Students plug leads into a drone's controller board daily, so it needs a cover that guards it and leaves its sockets open.

From the middle of the board's upper face, x right, y forward, mm:
- Board 46.5 x 62.5 x 1.6. M2.5 screws, 10 long, at (±18.5, ±26.5) go into a tray below, with 3.9 of thread there.
- Locating holes, 2.6 wide, run through board and tray at (-14, 22.5) and (14.5, -20.5), 3 deep below the board.
- Socket mouths, 4.25 high, at x = ±22.5 and y = ±30.5. Left: 10.75 wide at y = 0 and -14, 9.5 at y = 14. Right: 10.75 at -14, 8.25 at 0. Front: 10.75 at x = -7.5. Rear: four of 5.75, 7.2 apart, centred.
- USB at the front, x = 7.5. Lamp and button on the right, y = 10 and 17.
- Buzzer and air-pressure sensor need openings near (0, 14).
- Free height: 18.
- The nose direction must show.
- 200 yearly.

The windows in all four walls are open at the rim, so a mould could form them without slides. But at 200 a year even a plain mould is slow to pay for itself, so I print the cover from PA12 powder, which needs none.

The walls stand at 45 x 61 mm, level with the socket mouths, so each plug's latch stays outside and can be pressed. Every socket window has 0.3 mm a side, and the four rear sockets share one. The lid is 9.4 mm high with 1.5 mm walls, which leaves 7.9 mm for parts.

Four pillars reach down and clamp the board. The screw heads sit in bores 4.5 mm above it: 10 - 4.5 - 1.6 leaves the 3.9 mm of thread required. Two 2 mm pegs, 3.6 mm long, pass through the board into the tray. Their places are uneven, so the lid goes on one way only.

Three 1.6 mm holes let out the buzzer's sound and let in air. An arrow sunk 0.5 mm into the top shows the nose.

CAD program (CadQuery, mm):

```python
"""Flight controller lid."""

import cadquery as cq

PLATE_T = 1.6
M25_CLEAR = 2.9
LEAD_IN = 0.3
PLAY = 0.3  # each side, where printed pieces fit
SIGNAL_POLES, THROTTLE_POLES, GH_PITCH, GH_ENDS = 6, 2, 1.25, 3.25
FEED_POLES, ARMING_POLES = 5, 4  # the flight controller's 5 V feed and its 3.3 V arming lead have sizes of their own, so that neither changes places with a serial lead
SOCKET_H = 4.25
FC_LID = (45, 61)
FC_WALL = 1.5
FC_SEAM = 5.5
FC_H = 16.5
FC_HOLES, FC_BOSS_D = (18.5, 26.5), 6.5
FC_PEGS, FC_PEG_D = [(-14, 22.5), (14.5, -20.5)], 2  # they locate lid, board and base, one way round only
FC_HEAD_Z = FC_SEAM + PLATE_T + 4.5
PORT_X, PORT_Y, PORT_PITCH, THROTTLE_PITCH = FC_LID[0] / 2, FC_LID[1] / 2, 14, 7.2
FC_SOCKETS = {
    "radio": (-PORT_X, 0, 180), "satellite": (-PORT_X, -PORT_PITCH, 180),
    "receiver": (PORT_X, -PORT_PITCH, 0), "computer": (-7.5, PORT_Y, 90)}
FEED_INLET, ARMING_SOCKET = (-PORT_X, PORT_PITCH, 180), (PORT_X, 0, 0)
USB_PORT, LAMP_PORT, BOOT_PORT = (7.5, PORT_Y, 90), (PORT_X, 10, 0), (PORT_X, 17, 0)  # Micro-B socket, status lamp, loader button
USB_WINDOW, BUZZER_AT = (9, 3.6), (0, 14)


def four(x, y):
    return [(sx * x, sy * y) for sx in (-1, 1) for sy in (-1, 1)]


def arrow(length):
    """A flat arrowhead that points to the nose."""
    tip = (0, length / 2)
    return cq.Sketch().polygon([tip, (-0.35 * length, -length / 2), (0, -length / 4), (0.35 * length, -length / 2), tip])


def socket_place(x, y, facing):
    return cq.Location((x, y, 0), (0, 0, facing))


def socket_width(poles):
    return GH_ENDS + poles * GH_PITCH


def make_fc_lid():
    """Origin: its rim, on the board."""
    height, seat, window_h = FC_H - FC_SEAM - PLATE_T, FC_HEAD_Z - FC_SEAM - PLATE_T, SOCKET_H + PLAY
    windows = [(port, socket_width(SIGNAL_POLES) + 2 * PLAY, window_h) for port in FC_SOCKETS.values()]
    windows += [(port, socket_width(poles) + 2 * PLAY, window_h) for port, poles in ((FEED_INLET, FEED_POLES), (ARMING_SOCKET, ARMING_POLES))]
    windows += [((0, -PORT_Y, -90), 3 * THROTTLE_PITCH + socket_width(THROTTLE_POLES) + 2 * PLAY, window_h), (USB_PORT, *USB_WINDOW), (LAMP_PORT, 5, 3), (BOOT_PORT, 5.6, 2.4)]

    lid = (
        cq.Workplane()
        .rect(*FC_LID)
        .extrude(height)
        .edges("|Z")
        .fillet(4)
        .faces(">Z")
        .edges()
        .fillet(0.6)
    )

    depth = height - FC_WALL
    pillars = cq.Workplane().pushPoints(four(*FC_HOLES)).circle(FC_BOSS_D / 2 + 0.3).extrude(depth)  # pillars that clamp the board
    peg_roots = cq.Workplane().pushPoints(FC_PEGS).circle(FC_PEG_D / 2 + 0.6).extrude(depth)
    cavity = (
        cq.Workplane()
        .rect(FC_LID[0] - 2 * FC_WALL, FC_LID[1] - 2 * FC_WALL)
        .extrude(depth)
        .edges("|Z")
        .fillet(2.5)
        .cut(pillars)
        .cut(peg_roots)
    )
    pegs = cq.Workplane().pushPoints(FC_PEGS).circle(FC_PEG_D / 2).extrude(-(PLATE_T + 2))
    lid = lid.cut(cavity).union(pegs).faces("<Z").edges().chamfer(LEAD_IN)

    top = cq.Workplane(origin=(0, 0, height))
    lid = lid.copyWorkplane(top).pushPoints(four(*FC_HOLES)).cboreHole(M25_CLEAR, 5.2, height - seat)

    for port, width, high in windows:
        window = cq.Workplane().box(2 * FC_WALL + 1, width, high, centered=(True, True, False))
        lid = lid.cut(cq.Workplane(obj=window.val().moved(socket_place(*port))))

    return (
        lid.copyWorkplane(top)
        .pushPoints([(BUZZER_AT[0] + x, BUZZER_AT[1]) for x in (-3, 0, 3)])  # the buzzer's sound and the barometer's air
        .hole(1.6, FC_WALL + 1)
        .copyWorkplane(top)
        .placeSketch(arrow(12))  # the gyroscope's nose
        .cutBlind(-0.5)
    )


result = make_fc_lid()
```
